Twelve of these are needed a year, two for each pallet transfer car. They are the inner uprights of the mesh wall at the car's rear end. Heights are from the post's lower end.

- It stands on a welded foot plate. Two bolt heads, 22 across, sit 50 to either side of the post's centre.
- A top rail, 50 square, rests on it with its underside at 1,870.
- Lower rails, 50 square, meet it from both sides with their centres at 295. Their outer faces and the post's form one plane, in which mesh strips are welded between them.
- A person may lean on the wall with 500 N at 910. Assume that one post takes it all.
- Indoor, dusty use.

The push gives 500 x 910 = 455 N m at the foot. A 50 x 50 x 3 tube has a section modulus of 8,040 mm³, so it sees 57 MPa there, which plain S235 carries easily. The bolt heads would allow a post up to about 77 wide, but 50 matches the rails: all faces line up, and the mesh strips finish flush with them.

Both ends are sawn square at 1,870, since the rail simply sits on top. That is the cheapest cut, and it lets the rail run through in one length.

The foot and the rail close the tube at both ends, so it needs a way out for hot air during welding. A 5 mm hole does that, 40 above the foot on the deck side, out of sight from the aisle.

CAD program (CadQuery, mm):

```python
"""Middle post."""

import cadquery as cq

TRACK, CLEARANCE = 15, 40  # the tracks' tops over z = 0, where the wheels' flanges reach; the beams over the tracks
BEAM_H = 140
TOP = TRACK + CLEARANCE + BEAM_H
POST_W, POST_H, POST_WALL, POST_R = 50, 50, 3, 4  # a hollow section and its outer corner radius
GUARD_TOP = 2125
SOLE = 10  # the feet of guards and mast
POST_Z = TOP + SOLE


def bar(w, h, r, length):
    return cq.Workplane("XY").rect(w, h).extrude(length).edges("|Z").fillet(r)


POST_L = GUARD_TOP - POST_Z
LENGTH = POST_L - POST_H

vent = cq.Workplane("XZ", origin=(0, POST_W / 2, 40)).circle(5 / 2).extrude(POST_WALL)  # for welding

post = (
    bar(POST_W, POST_H, POST_R, LENGTH)
    .cut(bar(POST_W - 2 * POST_WALL, POST_H - 2 * POST_WALL, POST_R - POST_WALL, LENGTH))
    .cut(vent)
)

result = post
```
